- Root of a folding rotor arm on a crop-spraying drone: it joins the arm's hinge to two decks, and the motor's leads run through it.
- Datum: centre of its outer end; distances run inward.
- Hinge: a square plug, 31.7 mm wide and 42 mm long, tapped M4 above and below at 8 and 32 mm, ±11.5 mm off centre, and on both sides at 12 and 28 mm.
- Decks lie 40 mm apart. Their M4 screws stand at 150 and 187 mm, ±11.5 mm off centre; their 6 mm dowels on the centre line at 142 and 180 mm.
- A whip aerial with an M6 stud hangs below at 48 mm.
- A wall closes the box between the decks. Its end lies 195.2 mm in, across the front edge of the tube's inner end, and is bedded there in 0.2 mm of sealant.
- The leads bend round the rear edge of the inner end, over a clip-on rubber trim for a 4 mm wall.
- Load: up to 211 N of lift, 589 mm outside the datum.
- Two per machine, 600 a year.

A square plug at one end and flat decks above and below call for a square tube: 40 mm outside to fill the deck gap, 32 mm inside to take the 31.7 mm plug with 0.15 mm a side. The resulting 4 mm wall holds one diameter of M4 thread, so the deck screws need no nuts inside a tube that is full of leads.

Lift bends it most near the decks. At the screws 150 mm in, the moment is 211 x 0.739 = 156 N m. With two M4 holes lost from each of the upper and lower walls, the modulus is about 5,250 mm³, so the stress is 30 MPa, low for 6061-T6.

Dowel seats are reamed to 5.98 mm through both walls, because screws in clearance holes would let the arm shift. The hinge's screws pass through 4.5 mm holes. A length of 195 mm brings the inner end to the box's wall, with the 0.2 mm for sealant, and leaves 8 mm beyond the last screw. Sawing and a drilling jig make it.

The part in OpenSCAD (millimetres):

```openscad
// Front stub.

$fn = 96;
eps = 0.1;

CLEAR_4 = 4.5;
STUB_LENGTH = 195;
STUB = 40;
STUB_WALL = 4;
BOX_RADIUS = 1;
STUB_DECK_XS = [-187, -150];
DOWEL_SEAT = 5.98;
STUB_DOWELS = [[-180, 0], [-142, 0]];
PLUG_SCREW_XS = [-8, -32];
PLUG_SCREW_Y = 11.5;
PLUG_SIDE_XS = [-12, -28];
AERIAL_X = -48;

// Through the upper and the lower wall of the box tube.
module deck_bore(x, y, d) {
    translate([x, y, 0])
        cylinder(d = d, h = STUB + 2 * eps, center = true);
}

// Through both side walls of the box tube.
module side_bore(x, d) {
    translate([x, 0, 0])
        rotate([90, 0, 0])
            cylinder(d = d, h = STUB + 2 * eps, center = true);
}

// Screws that hold the fork in its stub.
module fork_screws() {
    for (x = PLUG_SCREW_XS, y = [-1, 1])
        deck_bore(x, y * PLUG_SCREW_Y, CLEAR_4);
    for (x = PLUG_SIDE_XS)
        side_bore(x, CLEAR_4);
}

// Threads are plain.
module stub_bores() {
    fork_screws();
    for (x = STUB_DECK_XS, y = [-1, 1])
        deck_bore(x, y * PLUG_SCREW_Y, 4);

    // The aerial's thread goes through the lower wall only.
    translate([AERIAL_X, 0, -STUB / 2 - eps])
        cylinder(d = 6, h = STUB_WALL + 2 * eps);

    // Reamed dowel seats.
    for (p = STUB_DOWELS)
        deck_bore(p[0], p[1], DOWEL_SEAT);
}

module tube() {
    translate([-STUB_LENGTH, 0, 0])
        rotate([90, 0, 90])
            linear_extrude(height = STUB_LENGTH)
                difference() {
                    offset(r = BOX_RADIUS)
                        square(STUB - 2 * BOX_RADIUS, center = true);
                    square(STUB - 2 * STUB_WALL, center = true);
                }
}

difference() {
    tube();
    stub_bores();
}
```
